On the side away from the horn, a robot arm's fork turns on a fixed sleeve at the back of a servo. This small piece sits between servo and fork.

From the end face of the servo's rear boss:
- The boss is 10 mm across and stands 3 mm out of the case.
- The sleeve, 7.7 mm across, stands on the boss's end and is held by one M3 screw. Its outer edge at that end has a 0.3 mm chamfer. It must be centred on the boss.
- The fork's cheek, with an 8 mm hole, runs 1.5 mm away. It is slid on sideways during assembly and must not catch or push this piece off.
- A blocked arm can press the sleeve sideways with 36 N.
- The cheek may rub on it; no lubrication.
- 3,000 a year.

Acetal stands rubbing without lubrication, and 3,000 small round pieces a year suit a mould.

The disc is 0.8 mm thick, which leaves 0.7 mm to the cheek. Its 7.9 mm bore holds the 7.7 mm sleeve central. The sleeve's chamfer leaves 0.5 mm of the disc's thickness to bear on. Pressed with 36 N, the bore sees 36 / (7.7 × 0.5), or about 9 MPa, far below the 60 MPa or so at which acetal yields.

A loose washer would drop off while the fork goes on. So a 2 mm skirt reaches back over the boss. It is bored 9.85 mm for the 10 mm boss, and its grip keeps the washer in place. It ends 1 mm short of the case, so the disc always seats on the boss's end.

The outer edge is chamfered by the disc's full 0.8 mm, which leads the cheek over it. The mould parts at the end of the skirt, away from the face that the cheek rubs on.

CAD program (CadQuery, mm):

```python
"""Idler washer. It lies on the end of the servo's boss, at z = 0, and its skirt keeps it there while the fork goes on."""

import cadquery as cq

BOSS_D = 10
PIVOT_D = 8
PIVOT_PLAY = 0.3
SLEEVE_D = PIVOT_D - PIVOT_PLAY
COLLAR_D = 13
WASHER_T = 0.8  # leaves 0.7 between washer and cheek
WASHER_BORE, WASHER_LEAD = SLEEVE_D + 0.2, 0.8  # centres the sleeve, and leads the cheek in
SKIRT_L, SKIRT_BORE = 2, BOSS_D - 0.15  # grips the servo's boss

washer = (
    cq.Workplane("XZ")
    .polyline([
        (WASHER_BORE / 2, 0),
        (SKIRT_BORE / 2, 0),
        (SKIRT_BORE / 2, -SKIRT_L + 0.3),
        (SKIRT_BORE / 2 + 0.3, -SKIRT_L),
        (COLLAR_D / 2, -SKIRT_L),
        (COLLAR_D / 2, WASHER_T - WASHER_LEAD),
        (COLLAR_D / 2 - WASHER_LEAD, WASHER_T),
        (WASHER_BORE / 2, WASHER_T),
    ])
    .close()
    .revolve(360, (0, 0), (0, 1))
)

result = washer
```
